The rollers round a mecanum wheel need a running surface that grips hard indoor floors and rolls quietly. From the roller's middle, its aluminium core is 12 mm in diameter and reaches 16.9 mm each way. Beyond it stands a fixed collar, 11 mm in diameter, from 17 to 18.5 mm, against a steel seat that begins at 18.5 mm with a bend beside it; the core and this part turn, the collar and seat don't. The roller's axis lies 67.5 mm from the wheel's and at 45° to it, and together the rollers must give the wheel a round outline of 152 mm. One roller at a time may carry 400 N, near its end as well as in the middle. Each robot takes 64, which makes 64,000 a year.

At 64,000 a year a mould pays, so TPU is injection-moulded straight over the core, which lies in the mould as an insert. TPU grips and withstands wear, and the part needs no separate fitting. But it doesn't bond to aluminium by itself, and the core is a smooth cylinder whose ends the tread overlaps by only 0.2 mm: without a bond it would creep under load and work loose. So each core is degreased and coated with a bonding primer for TPU on its outside, with its bore and end faces kept clean, before it goes into the mould. The core is anodised, and primer holds poorly on a sealed layer, so the core's designer is asked to leave that layer unsealed.

The outline follows from the wheel's circle. In the middle the radius is 76 − 67.5 = 8.5 mm, so 17 mm across. Towards its ends the slanted axis runs further from the wheel's centre, and 18 mm out only about 7.35 mm is left under the circle: 14.7 mm across. One arc joins the three points.

This leaves 2.5 mm of TPU over the core in the middle and 1.5 mm at its ends. The tread runs 1.1 mm past the core and turns in to a bore of 11.6 mm, leaving 0.3 mm round the still collar and little room for dirt. It stops 0.5 mm short of the seat, and a 0.9 mm rounding keeps its corner off the bend beside it.

The part in OpenSCAD (millimetres):

```openscad
// Roller tread. The barrel's crown lies on the wheel's circle. It wraps the core's ends, and leaves a narrow gap round each collar.

$fn = 96;

END_FLOAT = 0.1;  // between the core's end and the collar
ROLLER_D = 17;
ROLLER_END_D = 14.7;
ROLLER_L = 36;
ROLLER_END_R = 0.9;
SEAT = 18.5;  // from a roller's middle to its seat
COLLAR_D = 11;
COLLAR_T = 1.5;
COLLAR_GAP = 0.3;
CORE_D = 12;  // its outside is degreased and primed for TPU before moulding
CORE_END = SEAT - COLLAR_T - END_FLOAT;

end = ROLLER_L / 2;
mouth = COLLAR_D / 2 + COLLAR_GAP;

// The crown's arc, from its rise over half the roller's length
rise = (ROLLER_D - ROLLER_END_D) / 2;
crown_r = (end * end + rise * rise) / (2 * rise);
crown_x = ROLLER_D / 2 - crown_r;

// The end fillets touch the crown at +-crown_a
fillet_y = end - ROLLER_END_R;
crown_a = asin(fillet_y / (crown_r - ROLLER_END_R));
fillet_x = crown_x + (crown_r - ROLLER_END_R) * cos(crown_a);

function arc(x, y, r, a0, a1, steps) =
    [for (i = [0:steps]) let (a = a0 + (a1 - a0) * i / steps) [x + r * cos(a), y + r * sin(a)]];

crown = arc(crown_x, 0, crown_r, -crown_a, crown_a, 48);

module profile() {
    polygon(concat(
        // keeps it clear of the seats' bends
        arc(fillet_x, -fillet_y, ROLLER_END_R, -90, -crown_a, 24),
        [for (i = [1:47]) crown[i]],
        arc(fillet_x, fillet_y, ROLLER_END_R, crown_a, 90, 24),
        [
            [mouth, end],
            [mouth, CORE_END],
            [CORE_D / 2, CORE_END],
            [CORE_D / 2, -CORE_END],
            [mouth, -CORE_END],
            [mouth, -end]
        ]
    ));
}

rotate_extrude() profile();
```
